- Carries a vacuum gripper under a robot's tool flange. Faces of flange and gripper are 210 mm apart.
- Flange: ISO 9409-1-50-4-M6, with a Ø31.5 recess 6 mm deep, four M6 threads on Ø50 and a Ø6 pin hole on the same circle.
- Gripper: Ø31.5 bore in a flat top, four M5 threads on Ø73, turned 45° from the flange's.
- A cable plug of Ø10 × 35 and a Ø6 air tube leave the flange 7 mm either side of the axis. They run down inside, with some slack. Their fittings, up to Ø10.4, stand in the recess and end 1 mm short of the flange's face.
- A loaded swing bends it with 56 N m, in both directions, at every pick.
- All screws must be reachable with the robot assembled.
- Low weight counts, as it hangs at the arm's end. 400 a year.

The plug's outer edge is 7 + 5 = 12 mm from the axis, and that of the air tube's fitting 7 + 5.2 = 12.2 mm, so the bore is Ø26. With Ø35 outside, 56 N m gives 56,000 / 2,927 mm³ = 19 MPa, and about twice that in the fillets at its ends, low enough for 6061-T6 under endless reversal.

Welding flanges to a tube would soften it just where it bends most. I turn the whole rod from bar, with 2 mm fillets at both flanges. The M6 button heads on the Ø50 circle just clear that fillet.

The top flange is Ø66 and the foot Ø90, both 8 mm thick. Spigots of Ø31.46, 4 mm high, centre both ends, and a pin pressed into the top flange sets the angle.

The M6 heads lie under the top flange, above the wide foot. Once the gripper is off, four Ø7 holes in the foot let a driver through to them. The M5 screws stand on the wide foot beside the shank, where a short hex key reaches them from above.

CAD program (build123d, mm):

```python
"""Rod."""

import math
from build123d import *

FIT = 0.04  # play of a spigot in its bore, on the diameter
DOWEL_FIT = 0.02  # the pin's hole is reamed this much under, as the pin is pressed in
EDGE = 0.5
FLANGE_CIRCLE = 50
FLANGE_RECESS = 31.5
FLANGE_SCREW = (6, 20)
FLANGE_DOWEL = (6, 12)
ROD_LENGTH, ROD_DIAMETER = 210, 35
ROD_TOP, ROD_FOOT = (66, 8), (90, 8)
ROD_BORE, ROD_SPIGOT, ROD_FILLET = 26, 4, 2  # a loaded swing bends it with 56 N m: 19 MPa, 36 in the fillet
ROD_SCREW, ROD_CIRCLE, DRIVER_HOLE = (5, 16), 73, 7
METRIC = {3: (5.5, 3, 2.5, 0.5, 3.4), 4: (7, 4, 3, 0.7, 4.5), 5: (8.5, 5, 4, 0.8, 5.5), 6: (10, 6, 5, 1, 6.6),
          8: (13, 8, 6, 1.25, 9), 12: (18, 12, 10, 1.75, 13.5)}
UP = (Align.CENTER, Align.CENTER, Align.MIN)


def polar(radius, degrees):
    return radius * math.cos(math.radians(degrees)), radius * math.sin(math.radians(degrees))


def circle_of(diameter, count, start=0):
    """Points spaced evenly round a bolt circle."""
    return [polar(diameter / 2, start + 360 * k / count) for k in range(count)]


def clearance(d):
    return METRIC[d][4]


FLANGE_HOLES = circle_of(FLANGE_CIRCLE, 4, 45)
FLANGE_DOWEL_AT = polar(FLANGE_CIRCLE / 2, 0)
ROD_HOLES = circle_of(ROD_CIRCLE, 4)


def half_section(*corners):
    """Half section of a turned piece from corners (radius, z); a third number is a chamfer or, if negative, a radius."""
    with BuildSketch(Plane.XZ) as sketch:
        Polygon(*[corner[:2] for corner in corners], align=None)
        for radius, z, size in (corner for corner in corners if len(corner) == 3):
            vertex = sketch.vertices().sort_by_distance((radius, z, 0))[0]
            if size > 0:
                chamfer(vertex, size)
            else:
                fillet(vertex, -size)
    return sketch.sketch


def rod_section():
    """Stands on the gripper at z = 0; its top mates with ISO 9409-1-50-4-M6."""
    foot, top, spigot, bore, shank = ROD_FOOT[0] / 2, ROD_TOP[0] / 2, (FLANGE_RECESS - FIT) / 2, ROD_BORE / 2, ROD_DIAMETER / 2
    low, high = ROD_FOOT[1], ROD_LENGTH - ROD_TOP[1]
    return half_section((bore, -ROD_SPIGOT, 0.8), (spigot, -ROD_SPIGOT, 0.6), (spigot, 0), (foot, 0, EDGE), (foot, low, EDGE),
                        (shank, low, -ROD_FILLET), (shank, high, -ROD_FILLET), (top, high, EDGE), (top, ROD_LENGTH, EDGE),
                        (spigot, ROD_LENGTH), (spigot, ROD_LENGTH + ROD_SPIGOT, 0.6), (bore, ROD_LENGTH + ROD_SPIGOT, 0.8))


with BuildPart() as part:
    revolve(rod_section(), Axis.Z)
    with Locations(*ROD_HOLES):
        Hole(clearance(ROD_SCREW[0]) / 2)
    with Locations(*FLANGE_HOLES):  # a driver reaches the flange's screws through these
        Cylinder(DRIVER_HOLE / 2, ROD_FOOT[1], align=UP, mode=Mode.SUBTRACT)
    with Locations((0, 0, ROD_LENGTH)):
        with Locations(*FLANGE_HOLES):
            Hole(clearance(FLANGE_SCREW[0]) / 2, ROD_TOP[1])
        with Locations(FLANGE_DOWEL_AT):
            Hole((FLANGE_DOWEL[0] - DOWEL_FIT) / 2, ROD_TOP[1])

result = part.part
```
